Inside a vacuum's roller drive, a gear has to carry the motion from a small pinion to the output gear. All axes are parallel and lie on one line.

It runs loose on a fixed 2 mm steel pin. The pinion's axis is 13.65 mm away on one side: acetal, module 0.7, 12 teeth, profile shift +0.3. The output gear's axis is 19.95 mm away on the other side: acetal, module 0.7, 30 teeth, shift +0.3, face 3.9 mm. Pressure angle is 20°. Fixed bosses leave 4.75 mm along the pin.

The output turns at 1000 rpm with 0.06 N m, and up to 0.2 N m when the roller jams. Grease is allowed. One per robot, 50,000 a year.

The distances give the tooth count: 13.65 × 2 / 0.7 − 12 = 27, and 27 with 30 teeth gives 19.95 mm as well. Both mates are shifted by +0.3, so this gear takes −0.3 and both meshes keep their standard centres.

The mates are acetal. I choose PA6, since unlike plastics wear less on each other. A jam puts 0.2 / 0.0105 = 19 N on a tooth, about 19 / (3.9 × 0.7 × 0.3) = 23 MPa; normal running gives 7 MPa.

The face is 4.5 mm, which leaves 0.25 mm of end play. One side is dished 2.7 mm deep between rim and hub, down to a 1.8 mm web, so the section is more even and the moulded teeth shrink more evenly. The hub keeps the full 4.5 mm on the pin, with a 2.15 mm bore. In a jam both meshes push the same way: 38 / (2 × 4.5) = 4.2 MPa. Normal running gives 11.4 / (2 × 4.5) = 1.3 MPa at 1111 rpm, or 0.12 m/s on the pin. That makes 0.15 MPa·m/s, and PA6 stands only about 0.1 dry, so the pin must be greased at assembly.

The part in FreeCAD (millimetres):

```python
"""Idler gear."""

import math
import FreeCAD as App
import Part
from FreeCAD import Vector

SHIFT = 0.3  # this gear is shifted in, its two mates out
PLANE_B = (7.8, 13.8)
ROLLER_TRAIN = [(0.6, 12, 34), (0.7, 12, 27), (0.7, 27, 30)]  # 7.1 to 1


def polar(r, angle):
    return Vector(r * math.cos(math.radians(angle)), r * math.sin(math.radians(angle)), 0)


def teeth(module, count, shift, phase=0):
    """Involute teeth of 20 degrees, thinned for backlash; one of them points along phase."""
    pitch, pressure = module * count / 2, math.radians(20)
    base, tip, root = pitch * math.cos(pressure), pitch + module * (1 + shift), pitch - module * (1.25 - shift)
    thick = module * (math.pi / 2 + 2 * shift * math.tan(pressure) - 0.1)

    def half(r):
        angle = math.acos(min(base / r, 1))
        return math.degrees(thick / 2 / pitch + math.tan(pressure) - pressure - math.tan(angle) + angle)

    radii, edges = (root, pitch - 0.2 * module, tip), []
    for k in range(count):
        mid = phase + k * 360 / count
        up, down = ([polar(r, mid + s * half(r)) for r in radii] for s in (-1, 1))
        edges += [Part.Arc(*up).toShape(), Part.LineSegment(up[2], down[2]).toShape(),
                  Part.Arc(*down[::-1]).toShape(),
                  Part.LineSegment(down[0], polar(root, mid + 360 / count - half(root))).toShape()]
    return Part.Face(Part.Wire(edges))


def wheel_teeth(stage, shift=-SHIFT):
    return teeth(stage[0], stage[2], shift, 180 + 180 / stage[2])


def dish(stage, face, hub, draft=1):
    """Cores a wheel from its face at z = 0, down to a web."""
    root = stage[0] * (stage[2] / 2 - 1.55)
    depth = face - 1.8
    taper = depth * math.tan(math.radians(draft))
    rim = root - 1.4
    return Part.makeCone(rim, rim - taper, depth).cut(Part.makeCone(hub, hub + taper, depth))


ROLLER_PLANE = (9.3, PLANE_B[1])

face = ROLLER_PLANE[1] - ROLLER_PLANE[0]
part = wheel_teeth(ROLLER_TRAIN[1]).extrude(Vector(0, 0, face))
part = part.cut(dish(ROLLER_TRAIN[1], face, 2.6))
part = part.cut(Part.makeCylinder(2.15 / 2, face))

result = part
Part.show(result)
```
